Serial numbers go on the side of our pluggable module, apart from the type marks. The flat there runs 30 mm along the tail. It ends at the top in a seam with the lid, 7.5 mm above the tail's lower edge, and the label must not bridge that seam, or the lid can't be opened without tearing it. It needs a small square code and a line of text beside it.

The tail is 13.5 mm wide and slides into a cage 14.0 mm wide, so thickness counts. The surface is plated metal at up to 70 °C. 200,000 a year, fitted by hand.

There is 0.5 mm of play between tail and cage, so a film 0.1 thick uses a fifth of it and still slides freely. It is white polyester with adhesive, which stands 70 °C on plated metal.

At 15.8 × 4.6 it has room for a square code at one end and text beside it. It is well short of the flat's 7.5 mm height, so it can sit wholly below the seam. The corners are rounded by 0.6, since this label has no recess to protect it and a square corner would be the first thing to lift in the cage. It is cut on a steel-rule die.

CAD program (CadQuery, mm):

```python
"""Side label."""

import cadquery as cq

LABEL_T = 0.1
SIDE_LABEL = (15.8, 4.6)

result = (
    cq.Workplane("XY")
    .rect(*SIDE_LABEL)
    .extrude(LABEL_T)
    .edges("|Z")
    .fillet(0.6)
)
```
